A figure's upper arm is a sheet shell round a steel frame, and this piece closes the side toward the torso, clamped at the shoulder between torso sheet and frame by four M6 screws. From the shoulder's axis, with x negative toward the elbow, the shell's rim butts against it along a line from (-320, -51) round a radius of 67 at the axis to (-320, 28). A hub of 56 mm passes through at the axis, the four screws lie on a 68 mm circle with the first at -32 degrees, an M8 sensor passes at (-52, -23), and two M6 screws that run on through the frame sit at (-122, 41) and (-162, -47). It sees flour and wet cloths, hands touch its edge, and the need is 400 a year.

At the shoulder the sheet is part of a clamped stack, so it has to be flat and of even thickness. A plain laser-cut blank of 1 mm 304 gives that. Paint would creep under the screws, and stainless steel needs none.

The outline follows the rim exactly, so the rim's edge lands on sheet all the way round.

The hub's hole is 56.5 mm, close enough to centre the cover. The four screw holes are 6.6 mm, and 2.4 mm of metal stays between them and the big hole; that is enough because the sheet there is only squeezed. The sensor gets 12 mm, so its M8 body never touches the cover while it is set. The outer two screws hold the long end against the frame.

The outside edge is broken by 0.3 mm with a brush, since hands reach it.

The part in FreeCAD (millimetres):

```python
"""Arm inner cover."""

import FreeCAD as App
import Part
from FreeCAD import Vector
from math import acos, atan2, cos, degrees, hypot, radians, sin

SKIN = 1.0
CLEAR = {3: 3.4, 4: 4.5, 5: 5.5, 6: 6.6, 8: 9.0, 10: 11.0}  # clearance holes
EDGE_BREAK = 0.3  # brushed onto the cut edges that a hand meets


def polar(r, angle):
    return r * cos(radians(angle)), r * sin(radians(angle))


def turned(point, angle):
    return polar(hypot(*point), degrees(atan2(point[1], point[0])) + angle)


TILT = 32
HUB_NOSE = (56, 16)
SHOULDER_BOLTS = [polar(34, a) for a in (0, 90, 180, 270)]
COUNTER = (-32, -47)  # stroke sensor
ARM_R = 67
ARM_END = (-320, -51, 28)
ARM_POSTS = [(-122, 41), (-162, -47)]


def tangent_point(point, r, side):
    """Where a line from the point touches the circle of radius r about the origin; side is 1 or -1."""
    angle = atan2(point[1], point[0]) + side * acos(r / hypot(*point))
    return Vector(r * cos(angle), r * sin(angle), 0)


def holes(points, d):
    """Cylinders that cut round holes through the sheet."""
    return [Part.makeCylinder(d / 2, SKIN + 2, Vector(x, y, -1)) for x, y in points]


def break_edges(sheet, t, size):
    """Chamfers the cut edges of the sheet on both faces, but for round holes. Size 0 leaves it as the laser cuts it."""
    if not size:
        return sheet
    edges = [e for e in sheet.Edges if len(e.Vertexes) == 2 and abs(e.Length - t) > 0.001]
    return sheet.makeChamfer(size, edges)


ARM_BOLTS = [turned(p, -TILT) for p in SHOULDER_BOLTS]
ARM_COUNTER = turned(COUNTER, -TILT)

low = Vector(ARM_END[0], ARM_END[1], 0)
high = Vector(ARM_END[0], ARM_END[2], 0)
low_tangent = tangent_point((low.x, low.y), ARM_R, 1)
high_tangent = tangent_point((high.x, high.y), ARM_R, -1)
outline = Part.Wire([
    Part.LineSegment(low, low_tangent).toShape(),
    Part.Arc(low_tangent, Vector(ARM_R, 0, 0), high_tangent).toShape(),
    Part.LineSegment(high_tangent, high).toShape(),
    Part.LineSegment(high, low).toShape(),
])

cover = Part.Face(outline).extrude(Vector(0, 0, SKIN))
cutters = holes([(0, 0)], HUB_NOSE[0] + 0.5)
cutters += holes(ARM_BOLTS, CLEAR[6])
cutters += holes([ARM_COUNTER], 12)
cutters += holes(ARM_POSTS, CLEAR[6])
for cutter in cutters:
    cover = cover.cut(cutter)
cover = break_edges(cover, SKIN, EDGE_BREAK)

result = cover
Part.show(result)
```
